This piece grips a smooth steel rod when the trigger is squeezed, carries it forward against 750 N, and frees it on release. It must work on an oiled rod (friction 0.10) and a dry one (0.3).

Distances are behind the barrel's rear cup and above or below the rod's axis. The rod is 5.9 mm. At rest a 5 mm cross pin stands 32.6 mm behind and 11.8 mm below. It moves 11.4 mm forward, rising to 10.7 mm below at mid-stroke. It runs between trigger cheeks 13.1 mm apart. The handle is a channel 19.3 mm wide inside; its back's inner face is 40 mm behind at axis height and leans 8°, top forward. A light spring, 7.8 mm across, pushes the piece rearward with 5 to 11 N. At full squeeze the piece's front must stay at least 13.5 mm behind the cup. With the trigger open, the rod must slide freely by hand. 300,000 a year.

A plate with a close hole does this by cocking. The hole is 6 mm, so the plate tips 2.9° before its edges bite, 2.10 mm apart along the rod.

The foot leans back 20° under the pin, so the push slants down and passes at least 11.9 mm below the rod. Locking then needs a friction of 2.10/(2 × 11.9) = 0.088. The 2.5 mm plate is countersunk from behind to a 1.8 mm land; the full thickness would need 0.115 and slip on oil. Unloaded, it frees itself up to 2.10/5.9 = 0.36.

The top is bent back 11.4 mm to land on the handle. With the foot on the pin, it holds the plate square at rest and the rod runs free.

Below the hole the plate narrows from 15 to 12 mm to pass between the cheeks. Bending there reaches about 520 MPa, and the edges must bite, so it is C45, stamped, its hole sized, then hardened to about 50 HRC.

The part in CadQuery (millimetres):

```python
"""Drive plate. At rest its bent top lies on the handle's back, which squares the plate and frees the rod.

It is drawn with its front face at x = 0 and the rod's axis at z = 0, x rearward and z up.
At rest that face lies PLATE_X = 26.8 behind the rear cup, from which the handle, pivot and pin are measured.
"""

from math import cos, radians, sin, tan
import cadquery as cq

HANDLE_T = 1.5
BACK_X = 41.5
BACK_LEAN = 8
PIVOT_X, PIVOT_Z = 27, -25
TRIGGER_OPEN = 35
PIN_X, PIN_Z = -3, 14  # the drive pin from the trigger's pivot, with the trigger hanging straight down
PIN_D = 5
PLATE_W, PLATE_T, PLATE_BEND, PLATE_HOLE_D = 15, 2.5, 4, 6  # the hole is H7
PLATE_TOP, PLATE_CORNER = 13, 2
KNEE_Z, FOOT_L, FOOT_LEAN = -10, 6, 20  # the foot is bent back under the pin, whose slanting push cocks the plate harder
FOOT_W, FOOT_TAPER_Z = 12, (-3, -4.5)  # the foot narrows to hang between the trigger's cheeks
PLATE_LAND = 1.8  # the hole is countersunk from behind to this land, which locks on an oiled rod and lets go of a dry one


def turned(point, angle):
    """A point of the side view, turned anticlockwise about the origin."""
    a = radians(angle)
    return point[0] * cos(a) - point[1] * sin(a), point[0] * sin(a) + point[1] * cos(a)


def on_back(up, ahead=0.0):
    """A point of the side view, measured along the handle's leaning back and ahead of it."""
    x, z = turned((-ahead, up), BACK_LEAN)
    return BACK_X + x, z


PIN_AT = cq.Vector(PIVOT_X, PIVOT_Z) + cq.Vector(*turned((PIN_X, PIN_Z), -TRIGGER_OPEN))
PLATE_X = PIN_AT.x - PIN_D / 2 / cos(radians(FOOT_LEAN)) - (KNEE_Z - PIN_AT.y) * tan(radians(FOOT_LEAN)) - PLATE_T
PLATE_L = on_back(0, HANDLE_T)[0] - (PLATE_TOP - on_back(0, HANDLE_T)[1]) * tan(radians(BACK_LEAN)) - PLATE_X
PLATE_MOUTH = PLATE_HOLE_D + 2 * (PLATE_T - PLATE_LAND)
FOOT_TAPER = [(PLATE_W / 2, FOOT_TAPER_Z[0], PLATE_CORNER), (FOOT_W / 2, FOOT_TAPER_Z[1], PLATE_CORNER)]


def outline(points):
    """A sketch through corner points; a third number rounds that corner."""
    corners = [p[:2] for p in points]
    sketch = cq.Sketch().polygon([*corners, corners[0]])
    for x, y, radius in (p for p in points if len(p) > 2):
        sketch = sketch.reset().vertices(cq.selectors.NearestToPointSelector((x, y, 0))).fillet(radius)
    return sketch.reset()


toe = [(PLATE_T + x, KNEE_Z + z) for x, z in (turned((-depth, -FOOT_L), FOOT_LEAN) for depth in (0, PLATE_T))]
angle = [(0, KNEE_Z - PLATE_T * tan(radians(FOOT_LEAN / 2)), PLATE_BEND + PLATE_T), (0, PLATE_TOP, PLATE_BEND + PLATE_T), (PLATE_L, PLATE_TOP),
         (PLATE_L, PLATE_TOP - PLATE_T), (PLATE_T, PLATE_TOP - PLATE_T, PLATE_BEND), (PLATE_T, KNEE_Z, PLATE_BEND), *toe]
flank = [(PLATE_W / 2, PLATE_TOP), *FOOT_TAPER, (FOOT_W / 2, KNEE_Z - 2 * FOOT_L)]
front = (
    cq.Workplane("YZ")
    .placeSketch(outline(flank + [(-y, *rest) for y, *rest in flank[::-1]]))
    .extrude(PLATE_L, both=True)
)
plate = (
    cq.Workplane("XZ")
    .placeSketch(outline(angle))
    .extrude(PLATE_W / 2, both=True)
    .faces(">X").edges("|Z").fillet(PLATE_CORNER)
    .intersect(front)
    .faces("<Z").edges("not |Y").fillet(PLATE_CORNER)
)

result = (
    plate.copyWorkplane(cq.Workplane("YZ", origin=(PLATE_T, 0, 0)))
    .cskHole(PLATE_HOLE_D, PLATE_MOUTH, 90, depth=2 * PLATE_T)
)
```
